This fixed half of a split grommet lines a 102 to 105 mm hole in a floor tile; make 30,000 a year. Heights are from the tile's top, radii from the hole's axis. A cover's spokes stand at 3.0, inside a rim of radius 69.1. Its eight 2.6 mm studs come through at radius 59, every 24° from −84°, melted over below; 4.2 mm screws pass at radius 61.5, ±50°. Under the cover's ceiling, at 7.6, lies the backing of a strip brush, at radii 49.9 to 54, whose ends stop 1.9 from the seam and need capping; the filaments reach in toward the axis. The other half slides down, must not spread, and stops with its plate's underside at 0.8. Its sockets, centred 44.6 either side, run up 32.5 from −38. Flared mouths aside, they are 5.0 wide at the foot and span 5.3 to 9.3 past the seam, narrowing 0.5° on the sides and 1° on the ends, with 2.4 mm slots toward the seam, 30.2 high. Above, each socket opens into a recess at least 4.5 wide, which runs from the seam to 9.6 past it and is open up to 3.0. Cables drag on the lower edge with 100 N; a heel presses with 800 N.

Volume and shape point to injection-moulded ABS, drawn straight. The 2.2 mm plate stands on 0.8 mm feet, which puts the deck at 3.0. Two foot rings carry the heel, and reach 0.8 past the middle so that the other half's plate stops on them. Recesses of 5.2 by 0.6 mm keep the melted studs off the tile.

The skirt is 100 mm across at the tile, tapers by 1° and has a 2.2 mm wall. It is flattened at 43 mm, so that the joint fits outside the cable space and still enters the hole.

The pins are 3.6 by 4.6 mm at the foot, 0.2 mm clear of the sockets all round, with 5.5 mm noses to find them. Each stands on a 2 mm web, and its square shoulders stop spreading. The web's foot widens to 2.6 mm, so it springs the slot by 0.1 mm a side and grips. The end face leans 3°, so it parts from the other half as soon as that lifts.

The model, in CadQuery:

```python
"""Male base. Z runs up from the skirt's foot, 38 below the tile's top; the seam is at x = 0."""

import cadquery as cq
from math import cos, hypot, radians, sin, tan

FLANGE_R = 71.5
FLANGE_H = 10
SKIRT_H = 38  # below the top of the tile
WALL = 2.2
DRAFT = 1
END_DRAFT = 0.5  # on the posts, and on the sides of the pins and webs
SEAM = 0.1  # each half stands back from the middle by this
PLAY = 0.2  # between mouldings, a side
TOP_T = 2.4
RIM_DRAFT = 3
BORE_FILLET = 0.8
ROOT_FILLET = 0.7
SCREW_R, SCREW_ANGLE = 61.5, 50
SCREW_D = 4.5  # clearance for a #8 self-drilling screw
POST_D = 8.5
RIB_T = 1.4
SPOKE_PITCH = 12
STUD_ANGLES = [SPOKE_PITCH * i for i in range(-7, 8, 2)]  # each stud has a spoke too
STUD_R = 59
STUD_CHAMFER = 0.4
PLATE_R = 68.7  # inside the cover's rim
FOOT_H, FOOT_R, FOOT_W = 0.8, 53, 3  # pads and two rings bear on the tile and shut the air's way under the flange
FOOT_LAP = 0.9  # the male rings reach under the female plate, which stops on them, level
STUD_HOLE = 2.7
SPOT_D, SPOT_H = 5.2, 0.6  # sink the studs' heads clear of the tile
END_T = 1.6  # walls that close the flange and cap the brush
SKIRT_R = 50  # at the tile's top; enters a hole of 102 to 105
FLAT_Y = 43  # the skirt is flattened at the seam, so that the joint passes the hole
FLAT_FILLET = 4
SEAM_LEAN = 3  # below the flange
BLOCK_Y, BLOCK_L = 49, 12
PIN_X, PIN_Y, PIN_H = 5.5, 44.6, 32.5  # the shoulders stand PIN_X past the seam
PIN_L, PIN_W = 3.6, 4.6  # at the foot
NOSE_H, NOSE_BACK, NOSE_IN = 5.5, 1.3, 0.3  # the shoulders ramp back, the other faces in
WEB_T, WEB_H, WEB_TIP = 2, 30, 0.9
WEDGE_H, GRIP = 6, 0.1  # the web's foot springs each lip by GRIP, and holds the joined ring together
BACK_R = 54
BACK_LEG = 4.1
CEILING = FLANGE_H - TOP_T  # in the cover
DECK = FOOT_H + WALL  # top of the base's plate, over the tile
PLATE_Z = SKIRT_H + FOOT_H  # underside of that plate, in the base
DECK_Z = SKIRT_H + DECK
SEAT_R = BACK_R + PLAY
MOUTH_R = BACK_R - BACK_LEG


def slope(angle):
    return tan(radians(angle))


def polar(radius, angles):
    """Points on a circle."""
    return [(radius * cos(radians(angle)), radius * sin(radians(angle))) for angle in angles]


def level(z):
    """A workplane at height z, facing up."""
    return cq.Workplane("XY", origin=(0, 0, z))


def under(z):
    """A workplane at height z, facing down."""
    return cq.Workplane(cq.Plane(origin=(0, 0, z), xDir=(1, 0, 0), normal=(0, 0, -1)))


def ahead(x, z, lean, offset=0):
    """The room ahead of a split face through x at height z; with a positive lean it falls back on the way down."""
    plane = cq.Plane(origin=(x, 0, z), xDir=(0, 1, 0), normal=(1, 0, slope(lean)))
    return (
        cq.Workplane(plane)
        .workplane(offset=offset)
        .rect(4 * FLANGE_R, 4 * FLANGE_R)
        .extrude(2 * FLANGE_R)
    )


def half_ring(inner, outer, x):
    """A ring under the plate that ends at x."""
    draft = FOOT_H * slope(DRAFT)
    return (
        cq.Workplane("XZ")
        .polyline([(inner, PLATE_Z), (outer, PLATE_Z), (outer - draft, SKIRT_H), (inner + draft, SKIRT_H)])
        .close()
        .revolve(360, (0, 0, 0), (0, 1, 0))
        .intersect(ahead(x, PLATE_Z, DRAFT))
    )


def funnel(inset, height):
    """The skirt's whole form, a cone with two flats; with an inset, the room in it."""
    low = -inset - SKIRT_H * slope(DRAFT)
    high = low + height * slope(DRAFT)
    flats = (
        cq.Workplane("YZ")
        .polyline([
            (-FLAT_Y - low, 0),
            (FLAT_Y + low, 0),
            (FLAT_Y + high, height),
            (-FLAT_Y - high, height),
        ])
        .close()
        .extrude(FLANGE_R, both=True)
    )
    return (
        cq.Workplane(obj=cq.Solid.makeCone(SKIRT_R + low, SKIRT_R + high, height))
        .intersect(flats)
        .edges()
        .filter(lambda e: e.geomType() != "LINE" and 1 < e.Center().z < height - 1)
        .fillet(FLAT_FILLET - inset)
    )


def pin():
    """A pin, tapered and with a nose."""
    # Height, and how far the shoulders, the far face and the sides stand out from the taper there
    levels = [(0, 0, 0, 0), (PIN_H, 0, 0, 0), (PIN_H + NOSE_H, -NOSE_BACK, -NOSE_IN / 3, -NOSE_IN)]
    sections = []
    for z, near, far, side in levels:
        grow = -z * slope(DRAFT)
        length = PIN_L + 2 * grow + near + far
        start = PIN_X - grow - near
        end = start + length
        w = PIN_W / 2 - z * slope(END_DRAFT) + side
        r = length / 3
        sections.append(
            level(z)
            .moveTo(start, -w)
            .lineTo(end - r, -w)
            .tangentArcPoint((end, r - w), relative=False)
            .lineTo(end, w - r)
            .tangentArcPoint((end - r, w), relative=False)
            .lineTo(start, w)
            .close()
            .val()
        )
    return cq.Workplane(obj=cq.Solid.makeLoft(sections, True))


def web():
    """The web from the male half to a pin, with a wedge for a foot and a ridge on top."""
    def thick(z):
        return WEB_T - 2 * z * slope(END_DRAFT)

    levels = [(0, WEB_T + 2 * (PLAY + GRIP)), *[(z, thick(z)) for z in (WEDGE_H, WEB_H - WEB_T)], (WEB_H, WEB_TIP)]
    sections = []
    for z, width in levels:
        root = (PLATE_Z - z) * slope(SEAM_LEAN) - WALL / 2
        tip = PIN_X + PIN_L / 2
        sections.append(level(z).center((root + tip) / 2, 0).rect(tip - root, width).val())
    return cq.Workplane(obj=cq.Solid.makeLoft(sections, True))


lean, foot_x = -SEAM_LEAN, SEAM - FOOT_LAP
screws = polar(SCREW_R, (-SCREW_ANGLE, SCREW_ANGLE))
studs = polar(STUD_R, STUD_ANGLES)

# Skirt, with a post at each end
base = (
    under(PLATE_Z)
    .rect(2 * BLOCK_L, 2 * BLOCK_Y)
    .extrude(PLATE_Z, taper=END_DRAFT)
    .cut(ahead(SEAM, PLATE_Z, lean, offset=WALL))
    .union(funnel(0, PLATE_Z))
    .intersect(ahead(SEAM, PLATE_Z, lean))
)

# Plate, with the feet that bear on the tile
plate = (
    level(PLATE_Z)
    .circle(PLATE_R)
    .extrude(WALL, taper=DRAFT)
    .intersect(ahead(SEAM, PLATE_Z, -DRAFT))
)


def at_root(edge):
    middle = edge.positionAt(0.5)
    return middle.x > SEAM + PLAY and hypot(middle.x, middle.y) < SEAT_R


base = (
    base.union(plate)
    .faces("|Z")
    .filter(lambda f: SKIRT_H < f.Center().z < PLATE_Z + PLAY)
    .edges()
    .filter(at_root)
    .fillet(ROOT_FILLET)
)
base = (
    base.union(half_ring(PLATE_R - RIB_T, PLATE_R, foot_x))
    .union(half_ring(FOOT_R, FOOT_R + FOOT_W, foot_x))
    .union(under(PLATE_Z).pushPoints(screws).circle(POST_D / 2).extrude(FOOT_H, taper=DRAFT))
)

# The cables' way through, rounded at both mouths
mouth_x, mouth_y = SKIRT_R - WALL / 2, FLAT_Y - WALL / 2
base = (
    base.cut(funnel(WALL, DECK_Z))
    .edges("<Z or >Z")
    .edges(cq.selectors.BoxSelector(
        (-mouth_x, -mouth_y, -1), (mouth_x, mouth_y, DECK_Z + 1), boundingbox=True
    ))
    .fillet(BORE_FILLET)
)

# End walls
wall_x = SEAM + WALL * slope(DRAFT) + END_T / 2
wall_y = (MOUTH_R + PLATE_R - PLAY) / 2
base = base.union(
    level(DECK_Z)
    .pushPoints([(wall_x, wall_y), (wall_x, -wall_y)])
    .rect(END_T, PLATE_R - PLAY - MOUTH_R)
    .extrude(CEILING - DECK - PLAY, taper=DRAFT)
)

# Holes for the screws and the cover's studs
base = (
    base.copyWorkplane(level(DECK_Z))
    .pushPoints(screws)
    .hole(SCREW_D + 2 * PLAY)
    .copyWorkplane(level(DECK_Z))
    .pushPoints(studs)
    .cskHole(STUD_HOLE, STUD_HOLE + 2 * STUD_CHAMFER, 82, WALL)
    .cut(level(PLATE_Z).pushPoints(studs).circle(SPOT_D / 2).extrude(SPOT_H, taper=RIM_DRAFT))
)

# The joint. The noses and the sockets' flared mouths gather a half that starts up to 4 back from the seam
joint = pin().union(web()).rotate((0, 0, 0), (0, 0, 1), 180)
for y in (PIN_Y, -PIN_Y):
    base = base.union(joint.translate((0, y, 0)))

result = base
```
